- Carries one end of a UV lamp and its tray under a hood's roof.
- Datum, mm: centre of four M4 threads in the underside of the hood's rear bar, at x ±18, y ±9.5; x outward, y forward.
- The bar ends at y 29 in front.
- Lampholder: hangs below the tray on an M3 screw put in from above at x −6.3, y 140.
- Tray: 1.5 thick sheet directly under this part, held by two M3 screws from below at x 17.5, y 128 and 152.
- Room: hinge plate at x 28.5; tower 18 behind the datum; glazing 7 above the bar's underside.
- Load: 1.2 N at the lamp, 12 N when the hood is dropped shut.
- Constant UV-C exposure between runs.
- Two per machine, one for each end; 600 a year.

UV-C would embrittle a plastic bracket, so I use a flat aluminium plate 3 mm thick. It is cut by laser, then drilled, tapped, tumbled and painted.

The plate is 52 mm wide, which takes the 36 mm screw pattern and stops 2.5 mm short of the hinge plate. It is 181 mm long and reaches 25 mm past the lamp's centre, so it backs the tray at both screws. The tray's M3 threads are cut in the plate itself, six turns each, which saves nuts.

The plate hangs under the bar, so a load downward bends it from the front screws, not from the bar's edge. From there to the lamp is 130.5 mm, and the two screw holes leave 43 mm of the width. Under 12 N the stress is 12 x 130.5 / 64.5 = 24 MPa, and the lamp's own weight bends the plate by a little over 0.1 mm. With no bends, the same piece turned over serves the other end.

The model, in FreeCAD:

```python
"""Lamp bracket. In the result y runs backward, z up, and the brief's datum lies at x 0, y 390, z 1.5."""

import FreeCAD as App
import Part
from FreeCAD import Vector

BOTH = (-1, 1)
LEAF_T = 3
LEAF_Y = (374, 406)
BRACKET_X = 155.5
UV_Y = 250
UV_HALF = 144.2


def grid(a, b, du, dv):
    """The corners of a hole pattern du x dv about (a, b)."""
    return [(a + s * du / 2, b + t * dv / 2) for s in BOTH for t in BOTH]


CLEARANCE = {2.5: 2.9, 3: 3.4, 4: 4.5, 5: 5.5}
LAMP_BRACKET_SCREWS = grid(BRACKET_X, sum(LEAF_Y) / 2, 36, 19)
TRAY_SCREWS = [(346 / 2, UV_Y + s * 24 / 2) for s in BOTH]
LAMPHOLDER_SCREW = (UV_HALF + 5, UV_Y)


def hole(x, y, d):
    return Part.makeCylinder(d / 2, LEAF_T + 2, Vector(x, y, -LEAF_T / 2 - 1))


y0 = UV_Y - 25
bracket = Part.makeBox(2 * 26, LEAF_Y[1] - y0, LEAF_T, Vector(BRACKET_X - 26, y0, -LEAF_T / 2))
corners = [e for e in bracket.Edges if abs(e.CenterOfMass.z) < 1e-6]
bracket = bracket.makeFillet(5, corners)

holes = [hole(x, y, CLEARANCE[4]) for x, y in LAMP_BRACKET_SCREWS]
holes.append(hole(*LAMPHOLDER_SCREW, CLEARANCE[3]))
holes += [hole(x, y, 3) for x, y in TRAY_SCREWS]
bracket = bracket.cut(holes)

result = bracket.translated(Vector(-BRACKET_X, 0, 0))
Part.show(result)
```
